A turning ring floor is bolted together from four sectors, and this piece ties the first two floor bars at each end of a sector, eight places a year. Seen from the floor's axis with the seam as the zero line, the end bar runs parallel to the seam with its middle 15 mm from it, and the next bar lies on the 10° ray; both are 30 mm wide and 50 mm deep with level tops. The piece crosses between them square to the 5° ray at a radius of 2,700 mm, carries boards on top and the butt end of a 30 × 50 mm bar on its outer side, and must bear a performer landing with 1.6 kN.

Boards need a level top and the bars are 50 mm deep, so I use the section that suits both: 30 × 50 × 2 hollow section in S235, standing upright.

The length follows from the bay. At 2,700 mm the seam and the 10° ray are 2 × 2,700 × tan 5° = 472.4 mm apart. The end bar takes its full 30 mm of that and the next bar half of its own, together 45 / cos 5° = 45.2 mm. That leaves 427 mm along the middle.

Each bar leans 5° from square to the piece, so both ends are mitred by 5° with the long side outward. They then lie flat on the bars' sides. Only along the top and bottom edges do the bars' rounded corners, of 3 mm radius, leave a groove; the weld fills it, and on top is ground flush for the boards.

As a beam on two supports it sees 1.6 kN × 0.427 / 4 = 171 N m, or 44 MPa. The bar that butts on its outer side finds a side of its own depth, flat but for the piece's own rounded corners; they leave the same grooves, which are filled and on top ground flush likewise.

CAD program (OpenSCAD, mm):

```openscad
// Outer end noggin, along x about its own middle, which lies 7.5 mm from the 5° ray toward the next bar; +y, its long side, looks outward, and +z up.

$fn = 96;

eps = 0.01;

corner = 1;  // inside corner radius

// bar: rectangular hollow section
w = 30;
h = 50;
wall = 2;

outer_step = 10;
outer_noggins = 2700;

mitre = outer_step / 2;  // mitres lean toward each other
outer_noggin = 2 * outer_noggins * tan(outer_step / 2) - w / cos(outer_step / 2);
outer_end_noggin = outer_noggin - w / 2 / cos(mitre);

module rounded_rectangle(w, h, r) {
    offset(r = r)
        square([w - 2 * r, h - 2 * r], center = true);
}

module profile() {
    difference() {
        rounded_rectangle(w, h, corner + wall);
        rounded_rectangle(w - 2 * wall, h - 2 * wall, corner);
    }
}

// The member's outline from above, with both ends mitred.
module mitred_outline(length) {
    y = w / 2 + eps;
    long = length / 2 + y * tan(mitre);
    short = length / 2 - y * tan(mitre);
    polygon([[-short, -y], [short, -y], [long, y], [-long, y]]);
}

module member(length) {
    intersection() {
        rotate([90, 0, 90])
            linear_extrude(height = length + 2 * (w + h), center = true)
                profile();
        linear_extrude(height = h + 2 * eps, center = true)
            mitred_outline(length);
    }
}

member(outer_end_noggin);
```
